Each jaw of a toy grab swings on one of these pins. Distances run back from the seat under the pin's head, in the housing's front.

- Front ear: a 2.95 mm hole, 0 to 4 mm, in ABS. The pin must stay fixed here. The seat lies in a recess 5.8 mm across and 0.7 mm deep.
- Jaw hub: a 3.1 mm bore, 4.2 to 39.4 mm, turning 40 degrees.
- Rear ear: a hole of at least 3.1 mm, 39.6 to 44.3 mm. This half of the housing is slid on last, over the pin's end.
- Load: up to 200 N, spread along the hub, when a child forces the jaw open.
- The head is in plain view and should look like part of a machine.
- Sand and handling. We need 100,000 a year.

Bending decides the material. With 200 N spread between ears 35.6 mm apart, 200 x 35.6 / 8 = 890 N mm, and a 3 mm shank sees 336 MPa. Plain soft steel could stay bent. Bolt steel tempered to the level of a class 8.8 screw yields at about 640 MPa, so the pin can stay slim.

It is cold headed. The domed head is 5.4 mm across and 1.3 mm high; its straight rim fills the recess depth, and only the dome shows. A knurl rolled directly under the head grips the front ear, and the hub runs on plain shank. A smooth shank would be only 0.05 mm larger than the hole, and ABS can relax until such a pin turns or creeps out. The knurl's 18 straight ridges measure 3.15 mm across their crests, 0.2 mm more than the hole, and bite into its wall. They run 3.5 mm from the seat, so that they end inside the 4 mm ear. A blackened finish slows rust and suits the machine look.

At 43.5 mm long, the pin reaches 3.9 mm into the rear ear and ends just short of its outer face. A chamfer 0.5 mm long on the tip guides the jaw and then the rear half on.

The model, in CadQuery:

```python
"""Pivot pin. The head bears on z = 0. The knurl lies right under it, so that only plain shank passes through the jaw."""

import math

import cadquery as cq

PIVOT_D = 3
PIVOT_LENGTH = 43.5
PIVOT_HEAD_D, PIVOT_HEAD_HEIGHT, PIVOT_SINK = 5.4, 1.3, 0.7
KNURL_D, KNURL_LENGTH, KNURL_RIDGES = 3.15, 3.5, 18  # across the crests; it ends inside the front ear

r, head = PIVOT_D / 2, PIVOT_HEAD_D / 2
rise = PIVOT_HEAD_HEIGHT - PIVOT_SINK
dome_r = (head**2 + rise**2) / (2 * rise)
dome_mid = (head / 2, PIVOT_HEAD_HEIGHT - dome_r + math.sqrt(dome_r**2 - (head / 2) ** 2))

pin = (
    cq.Workplane("XZ")
    .moveTo(0, PIVOT_HEAD_HEIGHT)
    .lineTo(0, -PIVOT_LENGTH)
    .lineTo(r - 0.3, -PIVOT_LENGTH)
    .lineTo(r, 0.5 - PIVOT_LENGTH)
    .lineTo(r, 0)
    .lineTo(head, 0)
    .lineTo(head, PIVOT_SINK)
    .threePointArc(dome_mid, (0, PIVOT_HEAD_HEIGHT))
    .close()
    .revolve(360, (0, 0), (0, 1))
)

# a ridge, rooted in the shank
ridge = (
    cq.Workplane("XY")
    .polyline([(r - 0.05, -0.2), (KNURL_D / 2, 0), (r - 0.05, 0.2)])
    .close()
    .extrude(-KNURL_LENGTH)
    .val()
)
knurl = cq.Workplane("XY").polarArray(0, 0, 360, KNURL_RIDGES).eachpoint(lambda loc: ridge.moved(loc))

result = pin.union(knurl)
```
